Inside a standing robot two upright steel tubes, 25 mm square with their axes 88 mm to each side of the centre line, carry the load, and plastic leg shells stand round them. This part steadies the shells at knee and hip against a visitor's push of up to 100 N. Each shell ends in a 3 mm flange with an opening of 264 x 64 mm, corner radius 5 mm, centred between the tubes. At the knee two flanges lie together, 7 mm high in all, and damp and moulding scatter may shift them 4 mm up or down. A cable loom passes up the centre in a rubber grommet made for a 30 mm hole in a 3 mm panel. The yearly need is 300, two per robot, for dry indoor use.

The shells must be held sideways but left free to move in height, so I want a smooth vertical side rather than a screwed joint. A channel gives that: 3 mm S235, laser cut with two bends, then welded to the tubes and powder coated with them. The grommet asks for 3 mm sheet anyway.

The channel is 256 mm long and 62 mm wide. That leaves 1 mm at the front and back of the opening, where the long sides guide the shell, and 4 mm at each end. The opening's round corners stand closer: the shell meets the channel's square corners after 2 mm sideways, and after 0.9 mm to the front or back, just before it reaches the long sides. So the four upright edges at these corners must be rounded to 1 mm, which the model still lacks. The long sides then guide the shell at 1 mm, and it has 2.6 mm sideways.

Its sides are 28 mm high, of which 22 mm is straight below the bend's curve. The knee's two flanges with their shift need 15 mm.

Square holes of 25.4 mm slide over the tubes with 0.2 mm all round for the weld, and the 30 mm hole for the loom sits between them.

The model, in build123d:

```python
"""Former. A channel that steadies the leg shells at knee and hip; the knee's flanges may stand 4 mm higher or lower on it. Its top on z = 0."""

from build123d import *

LOOM_GROMMET = (30, 24, 37)
TUBE = 25
UPRIGHT_X = 88
TUBE_PLAY = 0.4
LEG_OPENING, FORMER_PLAY = (264, 64, 5), 1
FORMER_T, FORMER_L, FORMER_H = 3, 256, 28


def rounded(corners):
    """A face from corners (x, y, radius)."""
    face = Face(Wire.make_polygon([c[:2] for c in corners]))
    for x, y, r in corners:
        if r:
            face = face.fillet_2d(r, [face.vertices().sort_by_distance((x, y, 0))[0]])
    return face if face.normal_at().Z > 0 else -face


def folded(path, thickness, radius):
    """The section of a bent sheet. path is one of its faces; the metal lies to the left of it."""
    spots = [Vector(*p) for p in path]
    lefts = [(b - a).normalized().rotate(Axis.Z, 90) for a, b in zip(spots, spots[1:])]
    near, far = [], []
    for spot, a, b in zip(spots, lefts[:1] + lefts, lefts + lefts[-1:]):
        turn, other = round(a.cross(b).Z, 6), spot + (a + b) * (thickness / (1 + a.dot(b)))
        near.append((spot.X, spot.Y, turn and radius + thickness * (turn > 0)))
        far.append((other.X, other.Y, turn and radius + thickness * (turn < 0)))
    return rounded(near + far[::-1])


y = LEG_OPENING[1] / 2 - FORMER_PLAY
with BuildPart() as former:
    extrude(Plane.YZ * folded([(y, -FORMER_H), (y, 0), (-y, 0), (-y, -FORMER_H)], FORMER_T, FORMER_T), FORMER_L / 2, both=True)
    with BuildSketch():
        Circle(LOOM_GROMMET[0] / 2)
        with GridLocations(2 * UPRIGHT_X, 0, 2, 1):
            RectangleRounded(TUBE + TUBE_PLAY, TUBE + TUBE_PLAY, 2)
    extrude(amount=-FORMER_T, mode=Mode.SUBTRACT)

result = former.part
```
